A drone's body is two flat plates, 50 mm apart, with a battery bay cut through the upper one. This part stiffens a long side of that bay and ties the plates together there.

Datum: body centre, x across, y along.
- The bay's edge lies at x = 80 and runs to y = ±160.
- M4 screws come through both plates at x = 93, y = 0, ±54 and ±108. The upper plate is 4 mm thick, the lower 3 mm.
- In flight the upper plate's strip beside the bay, 33 mm wide at its narrowest, is pressed lengthwise with about 4 kN and must not buckle.
- Free room: x from 80 to 107, y to ±120. Beyond that, the motor leads cross to the arms.
- A 3 mm signal lead must pass lengthwise at x = 96.
- Damp air with traces of crop chemicals.
- 400 are needed a year.

Both plates need a flat seat and something deep between them, with a way through for the lead. A channel does all three, so I saw it from 6061-T6 stock, 50 mm high with 20 mm flanges and 4 mm walls, and anodise it.

The web stands toward the bay at x = 82, 2 mm back from the edge. The open side faces outward and makes a duct for the lead. The flanges end at x = 102, inside the room given.

Five M4 holes are tapped in each flange, 11 mm from the web's outer face. At 54 mm pitch, Euler's load for the 33 x 4 mm plate strip between screws is π² x 69,000 x 176 / 54² = 41 kN. That would be 311 MPa on its 132 mm², above the 240 MPa at which the plate's 6061-T6 may yield, so Johnson's formula for short struts holds: 240 x (1 - 240 / (4 x 311)) = 194 MPa. The strip buckles at about 26 kN, six times the load. A length of 240 mm covers the outer screws with 12 mm to spare at each end.

The part in CadQuery (millimetres):

```python
"""Bay spar. x = 0 is the web's outer face, which stands 82 from the body's centre; z = 0 is midway between the plates."""

import cadquery as cq

GAP = 50
SPAR_L = 240
SPAR_FLANGE = 20
SPAR_WALL = 4
SPAR_HOLE_OFF, SPAR_HOLES = 11, (-108, -54, 0, 54, 108)

channel = cq.Workplane("XY").box(
    SPAR_FLANGE, SPAR_L, GAP - 2 * SPAR_WALL, centered=(False, True, True)
).translate((SPAR_WALL, 0, 0))

spar = (
    cq.Workplane("XY")
    .box(SPAR_FLANGE, SPAR_L, GAP, centered=(False, True, True))
    .cut(channel)
    .faces(">Z")
    .workplane(origin=(0, 0, 0))
    .pushPoints([(SPAR_HOLE_OFF, y) for y in SPAR_HOLES])
    .hole(4)  # M4
)

result = spar
```
